This link of a 10 kg robot turns on an upright reducer and carries the shoulder drive. From the upright axis and that reducer's output face (134 mm pilot, six M10 on 108 mm, 8 mm dowel), the level shoulder axis lies 90 mm forward and 277 mm up. Its reducer (160 mm spigot, twelve M8 on 175 mm) seats 136 mm to the side; a 110 mm motor drives it through gears in grease, 80 mm off its axis. Cables rise through the upright axis, past a 62 mm seal, and leave sideways 72 mm forward, 71 mm up and 226 mm out. A fixed pin with a 26 mm ring, 122 mm from the upright axis and ending 3 mm below the output face, must stop it after 336°; one on the arm, 126 mm from the shoulder axis, after 156°. A 214 mm cover closes the motor's side. On the floor inside, two M5 on 84 mm hold the cable clamp and one the earth lug; three M4 on 58 mm hold the gland where the cables leave. Both axes peak at 1,030 Nm. 150 a year.

Two drives at right angles, a cable way and stops for both axes call for one hollow casting. Ductile iron takes knocks on the stops, and weight so near the upright axis costs little torque. At 150 a year it is sand-cast in a package of cores, since its skirt leans, and then milled.

The walls are 10 mm, and about 8 at the thinnest, low on the motor's side. There the skirt leans so far that a core following it down to the floor would end in a sharp edge only about 5 from the outside, so the core's foot stands upright and has a 10 mm radius. The floor is 20 mm thick, and 18 under the heads of the six M10, which at about 43 kN each hold 6 · 43 · 0.15 · 54 = 2,090 Nm by friction, twice the peak.

The shoulder housing is 214 mm across. Reducer seat, gear pocket and motor seat are bored in it, so the casting itself fixes the gears' centre distance. The motor hangs 25° from straight down. Two of the reducer's M8 holes end 2.5 mm over the pinion's grease, so they are drilled flat-bottomed; a common drill's point would leave 0.5.

A groove in the underside, 30 mm wide and 12 deep, clears the lower pin's ring by 2 mm and stops it at its ends. Two lugs on the shoulder housing stop the other.

The model, in CadQuery:

```python
"""Turret. z = 0 is the arm's foot, 285 mm under the lower reducer's output face; x is forward, and y toward the shoulder reducer."""

import math
import cadquery as cq

SIDES = (-1, 1)
GAUGE = 4, 5  # across each arm joint two such holes line up at the axis's zero, and take the pins of the mastering gauge
LEAD = 0.5  # lead-in on bores and spigots
PITCH = {3: 0.5, 4: 0.7, 5: 0.8, 6: 1, 8: 1.25, 10: 1.5, 12: 1.75, 16: 2}
CORE = {3: 2.5, 4: 3.3, 5: 4.2, 6: 5, 8: 6.8, 10: 8.5, 12: 10.2, 16: 14}
CLEAR = {3: 3.4, 4: 4.5, 5: 5.5, 6: 6.6, 8: 9, 10: 11, 12: 13.5, 16: 17.5}
REAM_STOCK, REAM_RUN = 0.3, 2  # the drill is this much smaller and deeper than the reamer
DOWEL_FIT = 0.02  # a dowel's hole is this much under its size where it is pressed, and over where it slips


class Holes:
    """A pattern of like holes: their mouths, and the way out of the metal."""

    def __init__(self, at, out, d, depth, kind="drill", blind=False, head=(), run_out=3):
        self.at = at
        self.out = out
        self.d = d
        self.depth = depth
        self.kind = kind  # drill, tap, ream, or jig (reamed down to the drill's point)
        self.blind = blind
        self.head = head  # counterbore: diameter, depth
        self.run_out = run_out  # a blind thread's drill goes this many pitches deeper

    def pilot(self):
        """Diameter and depth of the drill."""
        if self.kind == "tap":
            return CORE[self.d], self.depth + self.run_out * PITCH[self.d] * self.blind
        if self.kind in ("ream", "jig"):
            return round(self.d - REAM_STOCK, 1), self.depth + REAM_RUN * self.blind * (self.kind == "ream")
        return self.d, self.depth

    def profile(self):
        """Half the hole's section, as (diameter, height) points from its mouth."""
        drill_d, drill_depth = self.pilot()
        steps = [self.head] if self.head else []
        steps.append((self.d, self.depth))
        if drill_depth > self.depth:
            steps.append((drill_d, drill_depth))
        points, top = [(0, 0)], 0
        for d, depth in steps:
            points += [(d, -top), (d, -depth)]
            top = depth
        if self.kind == "jig":
            return [*points, (drill_d, -top), (0, -top - 0.3 * drill_d)]
        return [*points, (0, -top)]


def y_holes(y, way, points, *size, **more):
    return Holes([cq.Vector(x, y, z) for x, z in points], cq.Vector(0, way, 0), *size, **more)


def z_holes(z, way, points, *size, **more):
    return Holes([cq.Vector(x, y, z) for x, y in points], cq.Vector(0, 0, way), *size, **more)


def pierce(body, *patterns):
    """Cuts the patterns into the body."""
    for h in patterns:
        drills = [turned(h.profile(), cq.Plane(p, normal=h.out)).val() for p in h.at]
        body = body.cut(cq.Workplane(obj=cq.Compound.makeCompound(drills)))
    return body


def gauge_hole(r, angle, z, centre=(0, 0)):
    """A mastering hole in a rim round z."""
    return Holes([cq.Vector(*polar(r, angle, centre), z)], cq.Vector(*polar(1, angle), 0), *GAUGE, "jig", True)


def polar(r, angle, centre=(0, 0)):
    return centre[0] + r * math.cos(math.radians(angle)), centre[1] + r * math.sin(math.radians(angle))


def ring(n, pcd, start=0, centre=(0, 0)):
    return [polar(pcd / 2, start + 360 * k / n, centre) for k in range(n)]


def grid(xs, ys):
    return [(x, y) for x in xs for y in ys]


def across(y, x=0, z=0):
    """A plane whose normal is +y."""
    return cq.Plane((x, y, z), (1, 0, 0), (0, 1, 0))


def turned(profile, on):
    """Revolves (diameter, height) points about the plane's normal."""
    half = cq.Plane(on.origin, on.xDir, on.yDir * -1)
    return cq.Workplane(half).polyline([(d / 2, z) for d, z in profile]).close().revolve(360, (0, 0, 0), (0, 1, 0))


def barrel(d, start, end, on=cq.Plane.XY()):
    return cq.Workplane(on).workplane(offset=start).circle(d / 2).extrude(end - start)


def bores(steps, top, on):
    """Stepped bores (diameter, floor) down from top, each with its lead-in."""
    profile = [(0, top)]
    for d, floor in steps:
        profile += [(d + 2 * LEAD, top), (d, top - LEAD), (d, floor)]
        top = floor
    return turned([*profile, (0, top)], on)


O_SEAT = (4, -1.2)


class Servo:
    """A flanged robot servo: flange face on z = 0, shaft toward +z."""

    def __init__(self, pilot, pcd):
        self.pilot = pilot
        self.pcd = pcd

    def bolts(self, centre=(0, 0), turn=0):
        return ring(4, self.pcd, 45 + turn, centre)


SERVO_110 = Servo(pilot=95, pcd=130)
MILLED_PLAY = 0.12  # on seats too wide for the boring head


class Reducer:
    """A sealed reducer with its own main bearing: flange seat on z = 0, output toward +z."""

    def __init__(self, outer, pcd, count, body, depth, out_d, out_z, out_pcd, out_count, pin, bore):
        self.outer = outer
        self.pcd = pcd
        self.count = count
        self.body = body  # spigot, h7
        self.depth = depth
        self.out_d = out_d  # output pilot, h7
        self.out_z = out_z
        self.out_pcd = out_pcd
        self.out_count = out_count
        self.pin = pin  # the output's dowel: diameter, length
        self.bore = bore

    def bolts(self, centre=(0, 0), turn=0):
        return ring(self.count, self.pcd, 180 / self.count + turn, centre)

    def out_bolts(self, centre=(0, 0)):
        return ring(self.out_count, self.out_pcd, 0, centre)

    def pin_at(self, centre=(0, 0)):
        """A dowel between two of the output's screws clocks the link. It is pressed into the link and slips into the output, so no press bears on the main bearing."""
        return [polar(self.out_pcd / 2, 180 / self.out_count, centre)]

    def pin_fit(self):
        """The dowel's hole in the link."""
        return self.pin[0] - DOWEL_FIT

    def pin_seat(self):
        """How deep it sits there."""
        d, length = self.pin
        return length - d + LEAD


RV_BIG = Reducer(outer=190, pcd=175, count=12, body=160, depth=25, out_d=134, out_z=40, out_pcd=108, out_count=6, pin=(8, 20), bore=44)
A2_AT = (90, 562)
YAW = 205
LEAN = 44
A1_SEAT, MOTOR_OFF, MOTOR_FACE, GEAR_ROOM = 245, 80, -59, (130, -47)  # the lower reducer's seat over z = 0; the rest from a reducer's axis and seat
CASE_PAD = (114, 146)
A1_SEAL, SEAL_SEAT = (40, 62, 7), 7.5  # DIN 3760; it runs on a fixed sleeve round the cables
RANGES, STOP_R = {"A1": (-193, 143), "A2": (-107, 49)}, {"A1": 122}
STOP_RING = 26
MODULE_CORE = [(RV_BIG.outer + 4, 0), (RV_BIG.body + MILLED_PLAY, -RV_BIG.depth - 0.5), GEAR_ROOM]
MODULE_BORES = [MODULE_CORE[0], (RV_BIG.body + O_SEAT[0], O_SEAT[1]), *MODULE_CORE[1:]]
MOTOR_BORES = [(SERVO_110.pilot + O_SEAT[0], O_SEAT[1]), (SERVO_110.pilot + 0.04, -6.5), (50, -34)]  # from the motor's face inward
MODULE_BOLTS = z_holes(0, 1, RV_BIG.bolts(), 8, 20, "tap", True, run_out=2)  # two end over the pinion's pocket, and must stay shut against its grease
MODULE_MOTOR = z_holes(MOTOR_FACE, -1, SERVO_110.bolts((MOTOR_OFF, 0)), 8, 13, "tap", True)
MODULE_PORTS = z_holes(MOTOR_FACE, -1, grid([-35], [-42, 42]), 8, GEAR_ROOM[1] - MOTOR_FACE, "tap")  # grease in and out
CASE_GAUGE_AT = 0


def moved(h, on):
    at = [on.toWorldCoords(p) for p in h.at]
    out = on.toWorldCoords(h.out) - on.origin
    return Holes(at, out, h.d, h.depth, h.kind, h.blind, h.head, h.run_out)


TURRET_D, TURRET_Z, TURRET_FLOOR, TURRET_WALL = 320, (272, 296), 305, 10
A1_FACE, PILOT = A1_SEAT + RV_BIG.out_z, 4
ARM_INNER = 172
A2_SEAT, MOTOR_SWING = ARM_INNER + PILOT - RV_BIG.out_z, 25
A2_ON = cq.Plane((A2_AT[0], A2_SEAT, A2_AT[1]), (-math.sin(math.radians(MOTOR_SWING)), 0, -math.cos(math.radians(MOTOR_SWING))), (0, 1, 0))
A2_WALL, A2_BARREL_D, A2_BARREL = A2_SEAT + MOTOR_FACE, 214, (102, 166)
SKIRT = [(296, -154, 154, -154, 154, 2), (340, -140, 164, -112, 150, 2.3), (400, -112, 176, -34, 146, 3), (470, -62, 182, 36, 140, 4.5)]  # z, x0, x1, y0, y1, fullness
OVERHANG = [(170, 297), (10, 304), (170, 498)]  # y and z: under the A2 housing the neck leans out from its front strut
ROOM_AT, ROOM_D, ROOM_EDGE = (25, 58), 350, 10  # an upright cylinder bounds the room's foot on the motor's side; the last is its lower edge's radius
DRUM_AT, DRUM_D, DRUM_END, DRUM_BACK, NECK_D, DRUM_ANGLES = (45, 466), 214, -104, 18, 152, (10, 120, 170)
DRUM_ON = cq.Plane((DRUM_AT[0], A2_WALL, DRUM_AT[1]), (1, 0, 0), (0, -1, 0))
DRUM_BOLTS = [polar(99, a) for a in DRUM_ANGLES]
DRUM_LEDGE = 24  # the turret's ledge under the drum's axis
STRUT, STRUT_Y = [(150, 456), (176, 456), (196, 548), (150, 548)], (100, 122)  # the front strut runs on into the A2 housing
BOSS_AT, BOSS_D, BOSS_END, BOSS_BORE, MOTOR_ROOM = (72, 356), 76, 226, 36, 164
TURRET_BOLTS = z_holes(TURRET_FLOOR, 1, RV_BIG.out_bolts(), CLEAR[10], TURRET_FLOOR - A1_FACE, head=(19, 2))
TURRET_UNDER = [(RV_BIG.outer + 10, PILOT - A1_FACE), (RV_BIG.out_d + MILLED_PLAY, -A1_FACE), (A1_SEAL[1], -A1_FACE - SEAL_SEAT), (RV_BIG.bore + 6, -TURRET_FLOOR - 0.1)]
UNDERSIDE = cq.Plane((0, 0, 0), (1, 0, 0), (0, 0, -1))
A2_MOTOR_BACK = cq.Plane(A2_ON.toWorldCoords((MOTOR_OFF, 0, MOTOR_FACE)), A2_ON.xDir, (0, -1, 0))
TURRET_DRUM = moved(z_holes(0, 1, DRUM_BOLTS, 5, 7.5, "tap", True), DRUM_ON)
TURRET_THROUGH = moved(z_holes(0, 1, DRUM_BOLTS[-1:], CORE[5], DRUM_BACK), DRUM_ON)  # the last of them is drilled through
CLAMP_SPAN = 84
TURRET_LUG = 210
TURRET_CLAMP = z_holes(TURRET_FLOOR, 1, ring(2, CLAMP_SPAN, 90), 5, 10, "tap", True)
TURRET_EARTH = z_holes(TURRET_FLOOR, 1, [polar(CLAMP_SPAN / 2, TURRET_LUG)], 5, 10, "tap", True)
GLAND_BOLT_PCD = 58
TURRET_GLAND = y_holes(BOSS_END, 1, ring(3, GLAND_BOLT_PCD, 90, BOSS_AT), 4, 10, "tap", True)
TURRET_PIN = z_holes(A1_FACE, -1, RV_BIG.pin_at(), RV_BIG.pin_fit(), RV_BIG.pin_seat() + LEAD, "ream", True)
TURRET_GAUGES = [gauge_hole(TURRET_D / 2, CASE_GAUGE_AT - 180, TURRET_Z[0] + 10), moved(gauge_hole(A2_BARREL_D / 2, 180, 125), across(0, *A2_AT))]
GROOVE_W, GROOVE_DEEP = STOP_RING + 4, 12
GROOVE_ENDS = [180 - YAW - RANGES["A1"][k] + s * math.degrees(2 / STOP_R["A1"]) for k, s in ((1, 1), (0, -1))]
A2_LUG, A2_LUG_Y = [(96, 0), (137, 0), (137, 16), (80, 62), (70, 40)], (140, 165)  # outward, and away from the pin


def oval(z, x0, x1, y0, y1, n):
    """A closed section between an ellipse (n = 2) and a rectangle."""
    def bulge(v):
        return math.copysign(abs(v) ** (2 / n), v)

    points = [
        cq.Vector((x0 + x1 + (x1 - x0) * bulge(round(c, 9))) / 2, (y0 + y1 + (y1 - y0) * bulge(round(s, 9))) / 2, z)
        for c, s in ring(24, 2)
    ]
    return cq.Wire.assembleEdges([cq.Edge.makeSpline(points, periodic=True)])


def skirt(inset=0):
    sections = []
    for z, x0, x1, y0, y1, n in SKIRT:
        lift = {SKIRT[0][0]: TURRET_FLOOR - 1 - z if inset > 0 else -1, SKIRT[-1][0]: -inset}.get(z, 0)
        sections.append(oval(z + lift, x0 + inset, x1 - inset, y0 + 1.4 * inset, y1 - inset, n))
    return cq.Workplane(obj=cq.Solid.makeLoft(sections))


def turret_neck():
    hollow = cq.Sketch().polygon([*OVERHANG[::-1], OVERHANG[-1]]).vertices("<X").fillet(6)
    overhang = (
        cq.Workplane("YZ").placeSketch(hollow).extrude(TURRET_D, both=True)
        .cut(barrel(NECK_D + 10, 0, A2_AT[1]))  # the column round A1 stays
    )
    return skirt().cut(overhang)


def turret_room():
    (y0, z0), (y1, z1) = OVERHANG[1:]
    lean = cq.Plane((0, y0, z0), (1, 0, 0), (0, z0 - z1, y1 - y0))
    return (
        barrel(ROOM_D, TURRET_FLOOR, A2_AT[1], cq.Plane((*ROOM_AT, 0), (1, 0, 0), (0, 0, 1)))
        .faces("<Z").edges().fillet(ROOM_EDGE)  # its foot keeps clear of the leaning skirt
        .intersect(skirt(TURRET_WALL))
        .intersect(cq.Workplane(lean).workplane(offset=TURRET_WALL).rect(2000, 2000).extrude(1000))
    )


def a2_block():
    """The housing of the A2 drive, and the wall that the drum closes on."""
    pad = cq.Sketch().rect(CASE_PAD[0] + 10, CASE_PAD[0] + 10).vertices().fillet(22)
    wall = cq.Sketch().circle(DRUM_D / 2).push([(0, -12 - DRUM_D / 2)]).rect(DRUM_D, DRUM_D, mode="s")
    block = (
        turned([(0, A2_WALL), (A2_BARREL_D - 50, A2_WALL), (A2_BARREL_D, A2_BARREL[0]), (A2_BARREL_D, A2_BARREL[1]), (0, A2_BARREL[1])], across(0, *A2_AT))
        .union(cq.Workplane(A2_MOTOR_BACK).placeSketch(pad).extrude(-44))
        .union(cq.Workplane(DRUM_ON).placeSketch(wall).extrude(-DRUM_BACK))
        .union(cq.Workplane("XZ", origin=(0, STRUT_Y[0], 0)).polyline(STRUT).close().extrude(STRUT_Y[0] - STRUT_Y[1]))
    )
    for end, s in zip(RANGES["A2"], SIDES):
        points = [(r, s * (STOP_RING / 2 + off)) for r, off in A2_LUG[::s]]
        lug = cq.Sketch().polygon([*points, points[0]]).vertices(">X").fillet(4)
        block = block.union(
            cq.Workplane(across(A2_LUG_Y[0], *A2_AT))
            .transformed(rotate=(0, 0, LEAN - 90 + end))
            .placeSketch(lug)
            .extrude(A2_LUG_Y[1] - A2_LUG_Y[0])
        )
    return block


def turret_casting():
    ledge = DRUM_AT[1] - DRUM_LEDGE
    return (
        barrel(TURRET_D, *TURRET_Z)
        .faces(">Z").edges().fillet(4)
        .union(turret_neck())
        .union(turned([(0, 15), (BOSS_D + 8, 15), (BOSS_D, BOSS_END), (0, BOSS_END)], across(0, *BOSS_AT)))
        .cut(turret_room())
        .cut(barrel(DRUM_D - 14, DRUM_END, 45, across(0, *DRUM_AT)))
        .cut(barrel(MOTOR_ROOM, 0, A2_WALL - DRUM_END, A2_MOTOR_BACK))
        .cut(cq.Workplane("XY", origin=(DRUM_AT[0], 0, ledge)).box(DRUM_D + 20, A2_WALL, A2_AT[1] - ledge, centered=(True, False, False)))
        .cut(barrel(NECK_D - 10, TURRET_FLOOR, DRUM_AT[1]))
        .cut(barrel(BOSS_BORE, 10, BOSS_END, across(0, *BOSS_AT)))
        .union(a2_block())
    )


def stop_groove():
    """An arc-shaped slot with round ends."""
    r, half, (start, end) = STOP_R["A1"], GROOVE_W / 2, GROOVE_ENDS
    middle = (start + end) / 2
    return (
        cq.Workplane("XY", origin=(0, 0, TURRET_Z[0]))
        .moveTo(*polar(r - half, start))
        .threePointArc(polar(r - half, middle), polar(r - half, end))
        .threePointArc(polar(half, end + 90, polar(r, end)), polar(r + half, end))
        .threePointArc(polar(r + half, middle), polar(r + half, start))
        .threePointArc(polar(half, start - 90, polar(r, start)), polar(r - half, start))
        .close()
        .extrude(GROOVE_DEEP)
    )


turret = (
    turret_casting()
    .cut(bores(TURRET_UNDER, -TURRET_Z[0], UNDERSIDE))
    .cut(stop_groove())
    .cut(bores(MODULE_BORES, A2_BARREL[1] - A2_SEAT, A2_ON))
    .cut(bores(MOTOR_BORES, 0, A2_MOTOR_BACK))
)
turret = pierce(turret, TURRET_BOLTS, *[moved(h, A2_ON) for h in (MODULE_BOLTS, MODULE_MOTOR, MODULE_PORTS)], TURRET_DRUM, TURRET_THROUGH, TURRET_GLAND, TURRET_CLAMP, TURRET_EARTH,
                TURRET_PIN, *TURRET_GAUGES)

result = turret
```
